Heights are from the underside of a servo, in mm; the gear turns on a fixed 1.5 mm steel pin, greased.
- It makes the first reduction from the motor, 5:1, at up to 4,000 rpm.
- Motor pinion: 10 teeth, module 0.3, 20°, shift +0.3; centres 9, Z 22.6 to 24.3.
- Driven wheel: 49 teeth, module 0.3, 22.5°, shift -0.3; centres 9, Z 24.5 to 26; ratio 49:11.
- Below, a fixed 3.6 mm boss ends at Z 22.9. Above, another gear on the same pin stands on this one, with its foot at Z 26.5.
- Fixed walls begin 8 mm from the pin, except on one side, where the nearest thing at any height is a tower 8.3 mm from it. On the opposite side, above Z 24.6, a fixed boss stands 7.3 mm from it.
- The gear goes in from above before the pin, which is then pressed down through it.
- Torque at worst 0.015 N m; damp air, 0 to 60 °C.
- 200,000 a year are needed.

The load is light, but the teeth are tiny. At 0.015 N m the 11-tooth pinion pushes with 9 N, and over a 1.5 mm face of module 0.3 that is about 43 MPa, close to the yield of damp plain PA6. I mould the gear in 30% glass-filled PA6 for margin.

The wheel has 50 teeth and is only 1 mm thick, since its own teeth see less than 20 MPa. At Z 23 to 24 it passes 0.5 mm under the driven wheel, and at 15.4 mm across it clears the fixed walls by 0.3 mm. The boss overhangs its edge by 0.4 mm, so the gear comes down 0.5 mm off its axis, toward the tower, and then slides under the boss.

The pinion starts directly on the wheel and ends at Z 26.1, just past its mate. A plain 2.7 mm hub goes on to Z 26.4 as the thrust face for the gear above, so no washer is needed. The hub stays inside the tooth roots. The bore is 1.54 mm, only 0.02 mm a side over the pin. The pin comes in from the top, so the lead-in is at the top of the hub; at the bottom it would guide nothing. It is 1.84 mm wide at its mouth, which takes a pin up to 0.17 mm off centre and leaves a ring 0.43 mm wide for the gear above to stand on.

The part in CadQuery (millimetres):

```python
"""First gear."""

import math
import cadquery as cq

LEAD_IN = 0.3
FAST = (20, 0.3, -0.3, 0.2)
MEDIUM = (22.5, 0.3, -0.3, 0.15)
STAGE_1 = (0.3, 10, 50, FAST)
STAGE_2 = (0.3, 11, 49, MEDIUM)
END_PLAY = 0.1
WHEEL_1 = (23, 24)
WHEEL_2 = (24.5, 26)
WHEEL_4 = (26.5, 32)
THRUST_HUB_D = 2.7
GEAR_BORE = 1.54


def polar(radius, angle):
    return radius * math.cos(angle), radius * math.sin(angle)


def teeth(z, module, count, form, shift):
    """An involute spur gear's section with round roots; a tooth stands on +X."""
    angle, backlash = math.radians(form[0]), form[3]
    pitch_r = module * count / 2
    base_r, tip_r, root_r = pitch_r * math.cos(angle), pitch_r + module * (1 + shift), pitch_r - module * (1.25 - shift)
    thickness = module * (math.pi / 2 + 2 * shift * math.tan(angle) - backlash / 2)
    form_r = max(base_r, root_r + 0.3 * module)
    radii, step = (form_r, (form_r + tip_r) / 2, tip_r), 2 * math.pi / count

    def half(r):
        roll = math.acos(base_r / r)
        return thickness / (2 * pitch_r) + math.tan(angle) - angle - math.tan(roll) + roll

    section = cq.Workplane("XY", origin=(0, 0, z)).moveTo(*polar(form_r, -half(form_r)))
    for k in range(count):
        mid = k * step
        rising, falling = ([polar(r, mid + side * half(r)) for r in radii] for side in (-1, 1))
        section = (
            section.threePointArc(rising[1], rising[2])
            .lineTo(*falling[2])
            .threePointArc(falling[1], falling[0])
            .threePointArc(polar(root_r, mid + step / 2), polar(form_r, mid + step - half(form_r)))
        )
    return section.close()


def pinion(z, stage):
    module, count, _, form = stage
    return teeth(z, module, count, form, form[1])


def wheel(z, stage):
    module, _, count, form = stage
    return teeth(z, module, count, form, form[2])


top = WHEEL_4[0] - END_PLAY
gear = wheel(WHEEL_1[0], STAGE_1).extrude(WHEEL_1[1] - WHEEL_1[0])
gear = gear.union(pinion(WHEEL_1[1], STAGE_2).extrude(WHEEL_2[1] + END_PLAY - WHEEL_1[1]))
# Hub on which the gear above stands
gear = gear.union(
    cq.Workplane("XY", origin=(0, 0, WHEEL_2[1])).circle(THRUST_HUB_D / 2).extrude(top - WHEEL_2[1])
)
# The running bore, with a lead-in at its top, where the pin comes in
gear = gear.faces(">Z").workplane(origin=(0, 0, top)).cskHole(GEAR_BORE, GEAR_BORE + LEAD_IN, 60)

result = gear
```
